A turning tool spindle must report its zero angle once a turn to an inductive sensor. The part sits on a 50 mm sleeve, clamped between an aluminium pulley below and a threaded ring of 60 outside diameter above. The sleeve has a keyway 4 wide, with its floor at radius 23, open at the top. The sensor is 8 across, looks down at radius 34.5 opposite the keyway, and its face is 2.5 above the pulley, whose flange reaches radius 36.5. It detects steel at up to 1.5 mm and aluminium at much less. The spindle turns at up to 10 turns a second, and posts stand from radius 55 outwards. 240 a year.

The sensor always has aluminium in view at 2.5 mm, so the flag has to be steel and come closer. A 1.5 mm sheet on the pulley leaves a gap of 1, inside the sensor's range, while the bare pulley stays out of it.

The flag is one flat laser blank of galvanised steel. Its ring is 50.3 inside and 58 outside, so it lies wholly under the clamping ring. At radius 29 it also ends before the sensor's field, which begins at 30.5. Only the tab, 10 wide and out to radius 38, passes under the sensor.

Clamping alone could let the zero creep, so a tongue 3.9 wide reaches into the 4 mm keyway, to radius 23.2. It drops in from above during assembly and fixes the tab opposite the key. The zinc coat means no further finish.

The model, in build123d:

```python
"""Zero flag. Keyed to the sleeve; its tab passes under the zero switch once a turn."""

import math
from build123d import *

PX, PY, PZ = Vector(1, 0, 0), Vector(0, 1, 0), Vector(0, 0, 1)
C_BEARING = (50, 65, 7)
RING_D = 60
FLAG_T = 1.5
FLAG_R = 38
FLAG_W = 10
FLAG_KEY, FLAG_KEY_R = 4, 23
CUT = Mode.SUBTRACT


def both(half):
    return (-half, half)


def block(x, y, z, mode=Mode.ADD):
    with Locations((min(x), min(y), min(z))):
        Box(abs(x[1] - x[0]), abs(y[1] - y[0]), abs(z[1] - z[0]), align=Align.MIN, mode=mode)


def outline(corners):
    """A face from its corners: (u, v), or (u, v, radius) where it is rounded."""
    spots = [Vector(c[0], c[1]) for c in corners]
    ends, edges = [], []
    for k, (here, corner) in enumerate(zip(spots, corners)):
        a, b = (spots[k - 1] - here).normalized(), (spots[(k + 1) % len(spots)] - here).normalized()
        radius, half = (corner[2] if len(corner) > 2 else 0), math.radians(a.get_angle(b)) / 2
        reach = radius / math.tan(half)
        ends.append((here + a * reach, here + (a + b).normalized() * (radius / math.sin(half) - radius) if radius else None, here + b * reach))
    for k, (start, crown, end) in enumerate(ends):
        if (start - ends[k - 1][2]).length > 1e-6:
            edges.append(Edge.make_line(ends[k - 1][2], start))
        if crown is not None:
            edges.append(Edge.make_three_point_arc(start, crown, end))
    return Face(Wire(edges))


def oblong(u, v, radius=0):
    return [(u[0], v[0], radius), (u[1], v[0], radius), (u[1], v[1], radius), (u[0], v[1], radius)]


def prism(corners, axis, span, mode=Mode.ADD):
    """An outline drawn in y, z and run along "x"; in x, z along "y"; or in x, y along "z"."""
    plane, way = {"x": (Plane.YZ, PX), "y": (Plane.XZ, PY), "z": (Plane.XY, PZ)}[axis]
    extrude(Pos(way * span[0]) * (plane * outline(corners)), amount=span[1] - span[0], dir=way, mode=mode)


def turned(profile, mode=Mode.ADD):
    """A profile of diameters and heights, revolved about z."""
    revolve(Plane.XZ * outline([(d / 2, *rest) for d, *rest in profile]), axis=Axis.Z, mode=mode)


def ring(bore, outer, span, edge=0.0, mode=Mode.ADD):
    low, high = span
    rim = [(outer - 2 * edge, low), (outer, low + edge), (outer, high - edge), (outer - 2 * edge, high)] if edge else [(outer, low), (outer, high)]
    turned([(bore, low), *rim, (bore, high)], mode)


with BuildPart() as flag:
    prism(oblong((-FLAG_R, 0), both(FLAG_W / 2), 1), "z", (0, FLAG_T))
    ring(0, RING_D - 2, (0, FLAG_T))
    ring(0, C_BEARING[0] + 0.3, (0, FLAG_T), mode=CUT)
    block((FLAG_KEY_R + 0.2, RING_D / 2 - 2), both(FLAG_KEY / 2 - 0.05), (0, FLAG_T))

result = flag.part
```
